This fixed cross-piece ties the side frames of a prosthetic knee together and guides the moving rods. Datum: the ball screw's axis, and the lower face of its top bearing.

- Bearing: 6 × 13 × 5 mm. It only steadies the screw and must float about 0.6 mm along it. A sheet strip, 21 × 50 × 2 mm, closes its seat with M3 screws 6 mm across and 12 mm along from the axis.
- Two 8 mm push rods, 20 mm left and right, in bronze sleeves 8 × 12 × 12 mm; about 0.4 kN fore and aft on each.
- Two 5 mm guide shafts, 20 mm ahead and behind, pressed into another part at their lower ends.
- Side frames 48 mm apart inside, with webs set back to 31 mm from centre. Their rails are 9 mm wide, centred 14.5 mm ahead and 19.5 mm behind.
- A moving plate rises to −3 mm. A crosshead comes down to 12.8 mm and should squeeze 3 mm rubber rings round the push rods by about half a millimetre.
- 100 a year.

The crosshead and the rings fix the top round the push rods: 12.8 − 3 + 0.5 mm, so about 10.3 mm. The sleeves are 12 mm long, which puts the underside at −1.7 mm, clear of the moving plate.

Only the sleeves need that height. A channel 22 mm wide runs down the middle and leaves 7 mm, and the sheet strip lies in it. The bearing's seat is 5.6 mm deep, which gives the float. An 11 mm bore lets the screw through.

The walls beside the channel are 11 mm high, enough for two M4 threads in each end, placed at the centres of the rails. The sleeves stand in round bosses that bulge past the side faces, between the rails.

7075-T6 is more than strong enough: 0.4 kN on a sleeve is 4 MPa. What counts is position, so all seats are cut in one set-up, and the side threads follow in a jig. The holes for the guide shafts are a sliding fit, because the shafts are held at their lower ends.

The model, in FreeCAD:

```python
"""Upper base.

Origin: on the ball screw's axis, at the underside, 1.7 below the top bearing's lower face. z runs up the screw, y to the rear.
UPPER_BASE_Z and SIDE_SCREW_Z count from the height of the knee's axis; only their difference matters here.
"""

import math

import FreeCAD as App
import Part
from FreeCAD import Vector

ROD_X, GUIDE_Y = 20, 20
GUIDE_D = 5
SLEEVE_OD = 12
SLEEVE_BOSS_D = 17
UPPER_BASE_Z, UPPER_BASE_T, UPPER_WALL_H, UPPER_BASE_H, UPPER_BASE_L = -79, 7, 11, 12, 52
TOP_BEARING, FLOAT = (6, 13, 5), 0.6  # 686, free to float
CAP_W = 21
CAP_HOLES = (12, 24)
CAP_BORE = 11
FRAME_IN = 24
FRAME_FRONT = -19
FRAME_REAR = 24
RAIL_W = 9
SIDE_SCREW_Z = -73.5
SIDE_TAP = 7.5
CORNER_R = 3.2  # inside corners, for a 6 cutter
LEAD_IN = 0.3
PLAY = 0.03
SIDES = (1, -1)
FAR = 600


def grid(across, along):
    return [(i * across / 2, j * along / 2) for i, j in ((1, 1), (-1, 1), (-1, -1), (1, -1))]


RAIL_Y = [FRAME_FRONT + RAIL_W / 2, FRAME_REAR - RAIL_W / 2]
RODS = [(side * ROD_X, 0) for side in SIDES]
GUIDES = [(0, side * GUIDE_Y) for side in SIDES]
SIDE_HOLES = [(side, y) for side in SIDES for y in RAIL_Y]


def rims(shape, diameter, z):
    """The round edges of one diameter at one height."""
    return [
        e for e in shape.Edges
        if isinstance(e.Curve, Part.Circle) and e.isClosed()
        and abs(2 * e.Curve.Radius - diameter) < 0.005
        and abs(e.Curve.Center.z - z) < 0.005
    ]


def hole(diameter, x, y):
    """A cutter through the full height."""
    return Part.makeCylinder(diameter / 2, UPPER_BASE_H + 2, Vector(x, y, -1))


def outline():
    """The base's profile, with chamfered front corners and a rounded boss on each side."""
    boss_r = SLEEVE_BOSS_D / 2
    front, rear = -UPPER_BASE_L / 2, UPPER_BASE_L / 2
    front_x = FRAME_IN - (UPPER_BASE_L / 2 + FRAME_FRONT)
    # centre of the inside corner's arc, seen from the rod
    dx = FRAME_IN + CORNER_R - ROD_X
    dy = math.sqrt((boss_r + CORNER_R) ** 2 - dx ** 2)
    half = math.atan2(dy, dx) / 2
    mid_x = FRAME_IN + CORNER_R - CORNER_R * math.cos(half)
    mid_y = dy - CORNER_R * math.sin(half)
    ratio = boss_r / (boss_r + CORNER_R)
    touch_x, touch_y = ROD_X + dx * ratio, dy * ratio

    def flank(side):
        """One side's edges, from front to rear."""
        def p(x, y):
            return Vector(side * x, y, 0)

        return [
            Part.LineSegment(p(front_x, front), p(FRAME_IN, FRAME_FRONT)).toShape(),
            Part.LineSegment(p(FRAME_IN, FRAME_FRONT), p(FRAME_IN, -dy)).toShape(),
            Part.Arc(p(FRAME_IN, -dy), p(mid_x, -mid_y), p(touch_x, -touch_y)).toShape(),
            Part.Arc(p(touch_x, -touch_y), p(ROD_X + boss_r, 0), p(touch_x, touch_y)).toShape(),
            Part.Arc(p(touch_x, touch_y), p(mid_x, mid_y), p(FRAME_IN, dy)).toShape(),
            Part.LineSegment(p(FRAME_IN, dy), p(FRAME_IN, rear)).toShape(),
        ]

    rear_edge = Part.LineSegment(Vector(FRAME_IN, rear, 0), Vector(-FRAME_IN, rear, 0)).toShape()
    front_edge = Part.LineSegment(Vector(-front_x, front, 0), Vector(front_x, front, 0)).toShape()
    return Part.Face(Part.Wire(flank(1) + [rear_edge] + flank(-1)[::-1] + [front_edge]))


_, bearing_d, bearing_w = TOP_BEARING
base = outline().extrude(Vector(0, 0, UPPER_WALL_H))
base = base.multiFuse([
    Part.makeCylinder(SLEEVE_BOSS_D / 2 - 0.5, UPPER_BASE_H - UPPER_WALL_H, Vector(x, y, UPPER_WALL_H))
    for x, y in RODS
]).removeSplitter()

base = base.cut(Part.makeBox(CAP_W + 1, FAR, UPPER_BASE_H, Vector(-(CAP_W + 1) / 2, -FAR / 2, UPPER_BASE_T)))
bearing_h = bearing_w + FLOAT
base = base.cut(Part.makeCylinder(bearing_d / 2, bearing_h, Vector(0, 0, UPPER_BASE_T - bearing_h)))

holes = [hole(CAP_BORE, 0, 0)]
holes += [hole(SLEEVE_OD, x, y) for x, y in RODS]
holes += [hole(GUIDE_D + PLAY, x, y) for x, y in GUIDES]
holes += [hole(3, x, y) for x, y in grid(*CAP_HOLES)]
base = base.cut(holes).removeSplitter()

base = base.makeChamfer(
    LEAD_IN,
    rims(base, SLEEVE_OD, UPPER_BASE_H) + rims(base, bearing_d, UPPER_BASE_T) + rims(base, GUIDE_D + PLAY, 0),
)

base = base.cut([
    Part.makeCylinder(4 / 2, SIDE_TAP, Vector(side * FRAME_IN, y, SIDE_SCREW_Z - UPPER_BASE_Z), Vector(-side, 0, 0))
    for side, y in SIDE_HOLES
])

result = base
Part.show(result)
```
